- Two of these carry a 5 kg glass door in front of an oven-like chamber; 3,000 a year.
- Datum: pivot axis, mid-height of the hinge; x towards the middle of the glass, mm.
- Fixed eye on the cabinet, round the pivot: 8.2 wide and 18 high at its foot, 16 behind the pivot axis, with 1° of draft up to its end 4 in front of the axis. A centre-grooved pin, 4 in diameter and 55 long, is driven in from above once the leaf is in place, and is fast in the eye.
- Glass: 5 thick, outer face 5 behind the pivot axis. Two 9 mm holes at x 38, 15 above and below, lined with soft bushes of 7 bore, whose shoulders, 13 across and 1 thick, lie on the chamber side. Screws 3.5 × 13 come from the chamber side, with washers.
- The outer door's liner lies 7 in front of the pivot axis.
- Swing: 93°.
- Load: 50 N down; 50 × 310 / 290 = 53 N sideways.
- Up to 195 °C, with damp air and ethanol.

At 195 °C most plastics drop out, and metal against glass invites cracks. PPS with 40 % glass fibre stands the heat and moulds accurately.

The leaf is 48.5 × 55 mm and 10 mm thick, which leaves 2 mm to the liner. It is hollow from the glass side with 3 mm walls, so it cools evenly and leaves the mould in one straight pull. A notch 18.4 mm high at the glass side fits round the eye, which has tapered to 17.6 mm there. That leaves 0.4 mm above and below, and 0.7 mm at the eye's front end.

Only the pivot bore lies across that pull. It is drilled afterwards to 4.4 mm, which saves a side core. The pin then runs in two walls on each side of the eye. Even one pair, 2 × 3 × 4 mm, sees only 53 / 24 = 2.2 MPa.

The pin's grooved middle sets the size of the bore. It measures about 4.2 to 4.3 mm over its ridges and must pass the upper arm to reach the eye. A bore of 4.1 mm, enough for the pin's plain ends, would be 0.1 to 0.2 mm too tight for it, and the brittle walls could crack. At 4.4 mm the plain ends have 0.4 mm of play, which lets the far edge of the glass sink by up to 2 × 310 × 0.4 / 290 = 0.9 mm.

Two bosses pass through the glass and stand 0.85 mm proud. The screws' washers seat on them, so tightening squeezes the bushes by a set amount and cannot clamp the glass hard.

The part in OpenSCAD (millimetres):

```openscad
// Glass hinge. The pivot axis lies at x = 0, z = 5, and z = 0 is the glass's outer face.
// Here x runs away from the middle of the glass, against the brief's x, and z runs to the front.
// GLASS_Y and PIVOT_Y are counted from the cabinet's front face, negative to the front.

$fn = 96;

SQUEEZED = 0.85;  // the soft bush's shoulder of 1, done up
GLASS_Y = -11;
GLASS_T = 5;
PIVOT_Y = -16;
LEAF_L = 48.5;
LEAF_H = 55;
LEAF_T = 10;
LEAF_SCREW_X = -38;
LEAF_SCREW_PITCH = 30;
EYE_H = 18;
PIN = 4;

drilled = true;

middle = 4.5 - LEAF_L / 2;
skin = 3;
taper = 1;  // degrees of draft
eps = 0.01;

function arc(x, y, r, a0, a1, n = $fn / 4) =
    [for (i = [0 : n]) let (a = a0 + (a1 - a0) * i / n) [x + r * cos(a), y + r * sin(a)]];

// Outline of the leaf around the eye, with corners of radius r, drawn in by t
function plan(inset, r, t) =
    let (
        left = middle - LEAF_L / 2 + inset,
        right = middle + LEAF_L / 2 - inset,
        side = LEAF_H / 2 - inset,
        notch = -5 - inset,
        eye = EYE_H / 2 + 0.2 + inset
    )
    concat(
        arc(right - r, -side + r, r - t, -90, 0),
        arc(right - r, -eye - r, r - t, 0, 90),
        arc(notch + r, -eye + r, r + t, 270, 180),
        arc(notch + r, eye - r, r + t, 180, 90),
        arc(right - r, eye + r, r - t, -90, 0),
        arc(right - r, side - r, r - t, 0, 90),
        arc(left + r, side - r, r - t, 90, 180),
        arc(left + r, -side + r, r - t, 180, 270)
    );

// Drafted prism; the outline has its nominal size at z = 0
module leaf(inset, r, z0, z1) {
    low = plan(inset, r, z0 * tan(taper));
    high = plan(inset, r, z1 * tan(taper));
    n = len(low);
    polyhedron(
        points = concat([for (p = low) [p[0], p[1], z0]],
                        [for (p = high) [p[0], p[1], z1]]),
        faces = concat(
            [[for (i = [0 : n - 1]) i]],
            [[for (i = [n - 1 : -1 : 0]) n + i]],
            [for (i = [0 : n - 1]) [i, n + i, n + (i + 1) % n]],
            [for (i = [0 : n - 1]) [i, n + (i + 1) % n, (i + 1) % n]]
        ),
        convexity = 6
    );
}

module at_screws() {
    for (y = [-1, 1])
        translate([LEAF_SCREW_X, y * LEAF_SCREW_PITCH / 2, 0])
            children();
}

module boss() {
    rotate_extrude()
        polygon([
            [0, -GLASS_T - SQUEEZED],
            [6.85 / 2, -GLASS_T - SQUEEZED],
            [7 / 2, 0],
            [7.4 / 2, LEAF_T - skin],
            [7.4 / 2, LEAF_T - skin + eps],
            [0, LEAF_T - skin + eps]
        ]);
}

module screw_hole() {
    rotate_extrude()
        polygon([
            [0, -GLASS_T - SQUEEZED - eps],
            [3 / 2, -GLASS_T - SQUEEZED - eps],
            [3 / 2, -GLASS_T - SQUEEZED],
            [2.8 / 2, LEAF_T - skin],
            [0, LEAF_T - skin]
        ]);
}

difference() {
    union() {
        difference() {
            leaf(0, 1, 0, LEAF_T);
            leaf(skin, 0.8, -eps, LEAF_T - skin);
        }
        at_screws() boss();  // screw bosses pass through the glass
    }
    at_screws() screw_hole();
    if (drilled)
        translate([0, 0, GLASS_Y - PIVOT_Y])
            rotate([90, 0, 0])
                cylinder(d = PIN + 0.4, h = 2 * LEAF_H, center = true);  // the pin's grooved middle passes through
}
```
